- One design for two places in a cart's lift, each with an M8 thread in a shaft's end.
- Place one, four per cart: on a fixed 30 mm guide shaft. A post slides up round the shaft, and its inner neck, 31 bore, must stop against this part. Above the neck the post's bore is 37. With the lift at its lowest there is 8 mm of height above the shaft's end.
- Place two, one per cart: on a ball screw's 18 mm journal, 11 long, in a plate 11.5 thick. The part holds the plate down on the screw's shoulder.
- Peak load: 3 kN at each guide shaft, 12 kN at the screw.
- Yearly need: 500.

The post sets the diameter: more than 31 mm to catch the neck, less than 37 to pass the bore above it. At 36 mm it overlaps the neck by 2.5 mm all round and keeps 0.5 mm clear outside. Under 3 kN the neck sees 3,000 / 263 mm², about 11 MPa. The thickness is 6 mm, which leaves 2 mm of the height free. A head on top wouldn't fit in that, so the M8 hole is countersunk. At the ball screw, 12 kN shears the ring round the 18 mm head at 12,000 / (π × 18 × 6) = 35 MPa, so plain free-cutting steel is enough. It is turned from bar, parted off and countersunk, with a 0.5 mm chamfer on the upper edge. One size for both places makes a single batch.

The model, in build123d:

```python
"""Stop washer."""

from build123d import *

CLEAR = {3: 3.4, 4: 4.5, 5: 5.5, 6: 6.6, 8: 9, 10: 11}
SINK = {3: 6.8, 4: 9, 5: 11.2, 6: 13.5, 8: 18, 10: 22.4}  # ISO 10642
LEAD = 0.5  # lead-in chamfer
STOP_WASHER = (36, 6, 8)
LOW = (Align.CENTER, Align.CENTER, Align.MIN)
HIGH = (Align.CENTER, Align.CENTER, Align.MAX)


def level(z):
    return Plane.XY.offset(z)


def bores(plane, spots, d, depth):
    with Locations(plane), Locations(*spots):
        Cylinder(d / 2, depth, align=HIGH, mode=Mode.SUBTRACT)


def countersinks(plane, spots, m, depth):
    bores(plane, spots, CLEAR[m], depth)
    with Locations(plane), Locations(*spots):
        Cone(CLEAR[m] / 2, SINK[m] / 2, (SINK[m] - CLEAR[m]) / 2, align=HIGH, mode=Mode.SUBTRACT)


CENTRE = [(0, 0)]


def sunk_washer(d, t, m):
    with BuildPart() as p:
        Cylinder(d / 2, t, align=LOW)
        chamfer(p.edges().filter_by(GeomType.CIRCLE).sort_by(Axis.Z)[-1], LEAD)
        countersinks(level(t), CENTRE, m, t)
    return p.part


result = sunk_washer(*STOP_WASHER)
```
